A servo motor sticks out of the end of a robot's cast shoulder barrel and needs a cover against dust and knocks. Heights are from the barrel's end face, outward.

- The barrel ends in a turned lip, 196 mm in diameter and 12 mm long.
- Three M4 threads enter the lip radially at height 6 mm, 120° apart.
- The motor's body and plugs stay within 171 mm diameter up to height 31 mm.
- Its 84 mm encoder cap ends at height 66 mm.
- Apart from screw heads, the cover should not stand out beyond the barrel's 206 mm diameter.
- It carries no load, and must come off for work on the motor.
- Indoors, up to 40 °C.
- Quantity: 300 a year.

A light, round, unloaded cover in these numbers suits vacuum-formed ABS: the form is a simple turned block, while an injection mould would cost far more than 300 covers a year can repay.

The cup is 72 mm high with 3 mm walls, so its inside roof clears the encoder cap by 3 mm. The side tapers by about 3° and the top edge is rounded to 6 mm, which lets the hot sheet draw down evenly and come off the form.

The lip is wider than the motor, so the cup steps out to a 20 mm deep skirt. This slips over the lip with a few tenths of play and stays about 203 mm across, inside the barrel's outline. The trimmed rim stops 0.5 mm short of the barrel's face, so it never holds the cup off its screws. Three 4.5 mm holes in the skirt take them.

The part in build123d (millimetres):

```python
"""Motor cup."""

import math
from collections import namedtuple
from build123d import *

LIP_R = 98
LIP_L = 12
CUP_T, CUP_SKIRT, CUP_R, CUP_H, CUP_EDGE = 3, 20, 94, 72, 6
CUP_SCREWS, CUP_GAP = (60, 180, 300), 0.5
PITCH = {3: 0.5, 4: 0.7, 5: 0.8, 6: 1, 8: 1.25, 10: 1.5, 12: 1.75}  # ISO 261, coarse
CLEAR = {3: 3.4, 4: 4.5, 5: 5.5, 6: 6.6, 8: 9, 10: 11, 12: 13.5}  # ISO 273, medium
POINT = 140
Holes = namedtuple("Holes", "name plane points d depth kind through seat cone pitch point", defaults=("drill", False, None, 0, 0, POINT))


def tan(angle):
    return math.tan(math.radians(angle))


def polar(r, angle, at=(0, 0)):
    return (at[0] + r * math.cos(math.radians(angle)), at[1] + r * math.sin(math.radians(angle)))


def above(z):
    return Plane.XY.offset(z)


def tap_drill(holes):
    """Pitch, core size and drilled depth of a tapped hole."""
    pitch = holes.pitch or PITCH[holes.d]
    return pitch, round(holes.d - pitch + 0.01, 1), holes.depth + 2.5 * pitch


def turned(*points):
    """A solid of revolution about Z through (radius, z); a third number rounds that corner."""
    with BuildPart() as part:
        revolve(Plane.XZ * outline(*points), Axis.Z)
    return part.part


def outline(*points):
    """A polygon through (x, y); a third number rounds that corner."""
    if sum(a[0] * b[1] - a[1] * b[0] for a, b in zip(points, points[1:] + points[:1])) < 0:
        points = points[::-1]
    with BuildSketch() as sketch:
        Polygon(*[p[:2] for p in points], align=None)
        for p in points:
            if len(p) > 2:
                fillet(sketch.vertices().sort_by_distance((*p[:2], 0))[0], p[2])
    return sketch.sketch


def cut(*shapes):
    add(list(shapes), mode=Mode.SUBTRACT)


def drill(*groups):
    """Drills, taps or reams each group of holes into the part being built."""
    for h in groups:
        r, top = h.d / 2, 4
        if h.through:
            wall = [(r, -h.depth - 1.5), (0, -h.depth - 1.5)]
        elif h.kind == "tap":
            _, core, deep = tap_drill(h)
            wall = [(r, -h.depth), (core / 2, -h.depth), (core / 2, -deep), (0, -deep - core / 2 / tan(h.point / 2))]
        elif h.kind == "ream" and h.point == POINT:
            wall = [(r, -h.depth), (r - 0.1, -h.depth), (r - 0.1, -h.depth - 1), (0, -h.depth - 1 - (r - 0.1) / tan(h.point / 2))]
        else:
            wall = [(r, -h.depth), (0, -h.depth - r / tan(h.point / 2))]
        if h.seat:
            mouth = [(h.seat[0] / 2, top), (h.seat[0] / 2, -h.seat[1]), (r, -h.seat[1])]
        elif h.cone:
            mouth = [(h.cone / 2, top), (h.cone / 2, 0), (r, r - h.cone / 2)]
        else:
            mouth = [(r, top)]
        tool = turned((0, top), *mouth, *wall)
        cut(*[h.plane.location * Pos(x, y) * tool for x, y in h.points])


def radial(frame, r, angle, z):
    """The plane that touches a barrel of radius r at that angle."""
    return Plane(frame * Plane((*polar(r, angle), z), (0, 0, 1), (*polar(1, angle), 0)).location)


CUP_HOLES = [Holes("screw", radial(Location(), LIP_R + 0.47 + CUP_T, -a, LIP_L / 2), [(0, 0)], CLEAR[4], CUP_T, through=True) for a in CUP_SCREWS]


def cup_form(inset, foot=0):
    skirt, body = LIP_R + 0.3 + CUP_T - inset, CUP_R - inset
    return turned((0, -foot), (skirt + (foot + LIP_L) * tan(1), -foot), (skirt - (CUP_SKIRT - LIP_L - inset) * tan(1), CUP_SKIRT - inset, CUP_T + 1 - inset), (body + 1.4, CUP_SKIRT - inset, 1 + inset), (body - 1.4, CUP_H - inset, CUP_EDGE - inset), (0, CUP_H - inset))


with BuildPart() as cup:
    add(cup_form(0))
    cut(cup_form(CUP_T))
    split(bisect_by=above(CUP_GAP), keep=Keep.TOP)
    drill(*CUP_HOLES)

result = cup.part
```
